- Ties together the outer ends of the two journals on which a drone propeller's folding blades swing, and stops the blades 102° either side of straight.
- Datum: rotor axis, on the plane of the journal ends; z toward the hub.
- Journals: 8 mm, at x ±22, each with an M4 thread in its end.
- Blade necks: 16 mm wide, at z 2.2 to 6.7, turning about the journals on round eyes of 18 mm outside diameter, at the same height.
- Wave washers of 14 mm outside diameter press on this piece round each journal, 25 N.
- The hub's two M3 cap screws (heads 5.5 mm) stand at x ±8 and must be reachable with this piece in place.
- Each blade pulls outward with about 800 N at 4,400 rpm (31 g at 118 mm).
- Outdoors, wet.
- 400 a year.

Left free, each journal would bend outward as a cantilever. A flat bar across both lets the two opposite pulls cancel.

It is milled from 6061, 16 mm wide and 3.2 mm thick. The weakest section is at the countersinks, about 32 mm². Even if the bar took a blade's whole 800 N, that is 25 MPa. Countersunk M4 screws keep the outer face flush.

The same piece carries the stop: a block 25 x 14 mm, 6 mm high, between the journals. It reaches over 3.8 mm of the neck's thickness. At 102° the flank of a neck, 8 mm from its pivot, meets the block's corner, which has a 1 mm radius.

Two 6 mm holes go through bar and block at x ±8. The hub screws pass through them, heads and all, so the propeller comes off without opening the pivots.

CAD program (build123d, mm):

```python
"""Blade strap. Screwed tight on both journals, it shares the blades' pull with the hub; the block between them stops the folding blades.
z = 0 is the bar's outer face; the journal ends, the brief's datum, lie at z = 3.2."""

from build123d import *

BLADE_PIVOT = 22
HUB_W = 16
HUB_SCREW = 8
STRAP_T = 3.2
STOP_BLOCK = (25, 14)
STOP_H = 6
ADD = Mode.ADD
CUT = Mode.SUBTRACT
FOOT = (Align.CENTER, Align.CENTER, Align.MIN)
UP = (0, 0, 1)
DOWN = (0, 0, -1)
SIDES = (1, -1)
SUNK_HEAD = 2.24  # ISO 10642, times the thread


def both(points):
    """The points and their mirror images across x = 0."""
    return [(s * p[0], *p[1:]) for p in points for s in SIDES]


def facing(at, way, across=None):
    """A place whose z points along way."""
    return Plane(at, x_dir=across, z_dir=way).location


def level(z):
    return Plane.XY.offset(z)


def boss(points, way, d, length, mode=ADD, end_d=None):
    """A round or tapered boss from each point along way; with CUT, a flat-bottomed hole."""
    with Locations(*[facing(p, way) for p in points]):
        if end_d:
            Cone(d / 2, end_d / 2, length, align=FOOT, mode=mode)
        else:
            Cylinder(d / 2, length, align=FOOT, mode=mode)


def hole(points, way, d, depth):
    boss(points, way, d, depth, CUT)


def polygon(plane, points, r=0, inset=0):
    with BuildSketch(plane) as sketch:
        Polygon(*points, align=None)
        if inset:
            offset(amount=-inset, kind=Kind.INTERSECTION)
        if r:
            fillet(sketch.vertices(), r)
    return sketch.sketch


def rounded(plane, x, y, r):
    return polygon(plane, [(x[0], y[0]), (x[1], y[0]), (x[1], y[1]), (x[0], y[1])], r)


def pad(sketch, way, depth, mode=ADD):
    extrude(sketch, amount=depth, dir=way, mode=mode)


def span(size):
    return -size / 2, size / 2


with BuildPart() as strap:
    with BuildSketch():
        SlotCenterToCenter(2 * BLADE_PIVOT, HUB_W)
    extrude(amount=STRAP_T)
    pad(rounded(level(STRAP_T), *map(span, STOP_BLOCK), 1), UP, STOP_H)
    with Locations(*[facing(p, DOWN) for p in both([(BLADE_PIVOT, 0, 0)])]):
        CounterSinkHole(2.1, SUNK_HEAD * 2, STRAP_T, 90)
    hole(both([(HUB_SCREW, 0, 0)]), UP, 6, STRAP_T + STOP_H)  # the hub screws pass through

result = strap.part
```
